Between the seat of a playground spring horse and the front of its coil spring stands this support. Its datum is the M8 seat bolt's axis at the seat's underside; x points forwards and y sideways.

- Spring: an 18 mm bar runs level across the horse at x = -5 mm, its top 135 mm below the datum. An M10 U-bolt comes up at x = -20 and x = 10 mm. Its nuts sit on a loose plate 54 mm square. The coil may be 3 mm off its diameter.
- Body: a plywood stack 71 mm thick, centred on y = 0, slides in along x and varies in thickness. An M8 bolt crosses it 50 mm below the datum. Outside the stack, two rails have recesses 60.8 mm long and 5 mm deep.

The spring pushes up with 2,100 N or pulls down with 1,400 N. It is used outdoors, and 200 are needed a year.

Plywood is never exactly 71 mm, so the support has to close on it. I bend a stirrup from 60 x 5 mm flat bar and leave it open at one upper corner. Parallel ears 71 mm apart would leave the stack no room to slide in, so the free ear is bent 1° open, 1.9 mm at its upper end. The ears spring to let a thicker stack in, and the cross bolt draws them tight. The top runs 20 mm past the seat bolt, and the free ear ends 15 mm below the seat.

The 5 mm ears fill the rails' recesses, so the stirrup can't slide along the horse. Half of the 2,100 N on each ear presses the 8 mm bolt with 26 MPa, which is little for S355 steel.

The floor is flat for 55 mm between bends of 8 mm inside radius, enough for the loose plate. Its two holes are 13 mm across, so an M10 leg can shift by 1.5 mm each way to find a coil that is off size.

Three bends of one radius, holes drilled in a jig and a powder coat finish it.

CAD program (OpenSCAD, mm):

```openscad
// Front block.

$fn = 96;

PLY = 21;
BOX_H = 100; // rails and end caps
SPLICE_T = 25;
BOLT_X = 65; // blocks, seat bolts and inner cross bolts, either side of the spring's axis
BOLT_Z = -BOX_H / 2;
M8_HOLE = 8.5;
BLOCK_L = 60;
FRONT_BLOCK_H = 135;
BLOCK_WALL = 5;
BLOCK_BEND_R = 8;
BLOCK_LIP = 20; // the top runs this far past the seat bolt
EAR_DROP = 15; // the far ear ends this far under the seat
EAR_OPEN = 1; // degrees by which the far ear stands open until the cross bolt draws it in
BLOCK_HOLE = 13; // lets the U-bolts find a coil that is up to 3 off its diameter
COIL_R = 60;
U_SPAN = 30;
RAIL_Y = PLY / 2 + SPLICE_T; // the inner faces of the rails, and of the blocks' ears
U_HOLES = [for (side = [-1, 1]) [side * U_SPAN / 2, 0]];
U_INSET = BOLT_X - COIL_R; // from a block's middle toward the spring's axis

height = FRONT_BLOCK_H;
way = 1;
eps = 0.01;

// The centre of the far ear's lower bend
bend_y = RAIL_Y - BLOCK_BEND_R;
bend_z = BLOCK_WALL + BLOCK_BEND_R - height;
top_bend_z = -BLOCK_WALL - BLOCK_BEND_R;

function arc(centre, r, from, to, steps = $fn / 4) =
    [for (i = [0 : steps])
        let (a = from + (to - from) * i / steps)
        centre + r * [cos(a), sin(a)]];

// The far ear turns outward about the centre of its lower bend, and takes its bolt hole along
function opened(y, z) =
    let (dy = y - bend_y, dz = z - bend_z)
    [bend_y + dy * cos(EAR_OPEN) + dz * sin(EAR_OPEN),
     bend_z - dy * sin(EAR_OPEN) + dz * cos(EAR_OPEN)];

module opening() {
    translate([0, bend_y, bend_z])
        rotate([-EAR_OPEN, 0, 0])
            translate([0, -bend_y, -bend_z])
                children();
}

// Open at one upper corner: the ears spring to let the boards in, and the cross bolt draws them tight on plywood of any tolerance
module profile() {
    outer_r = BLOCK_BEND_R + BLOCK_WALL;
    polygon(concat(
        [[BLOCK_LIP, 0]],
        arc([-bend_y, top_bend_z], outer_r, 90, 180),
        arc([-bend_y, bend_z], outer_r, 180, 270),
        arc([bend_y, bend_z], outer_r, 270, 360 - EAR_OPEN),
        [opened(RAIL_Y + BLOCK_WALL, -EAR_DROP), opened(RAIL_Y, -EAR_DROP)],
        arc([bend_y, bend_z], BLOCK_BEND_R, 360 - EAR_OPEN, 270),
        arc([-bend_y, bend_z], BLOCK_BEND_R, 270, 180),
        arc([-bend_y, top_bend_z], BLOCK_BEND_R, 180, 90),
        [[BLOCK_LIP, -BLOCK_WALL]]
    ));
}

module stirrup() {
    rotate([90, 0, 90])
        linear_extrude(height = BLOCK_L, center = true)
            profile();
}

module seat_hole() {
    translate([0, 0, -2 * BLOCK_WALL])
        cylinder(d = M8_HOLE, h = 2 * BLOCK_WALL + eps);
}

// Through one ear, toward side * y
module cross_hole(side) {
    translate([0, 0, BOLT_Z])
        rotate([-side * 90, 0, 0])
            cylinder(d = M8_HOLE, h = height);
}

module u_holes() {
    for (p = U_HOLES)
        translate([p[0] - way * U_INSET, p[1], -height - eps])
            cylinder(d = BLOCK_HOLE, h = 2 * BLOCK_WALL + eps);
}

difference() {
    stirrup();
    seat_hole();
    cross_hole(-1);
    opening() cross_hole(1);
    u_holes();
}
```
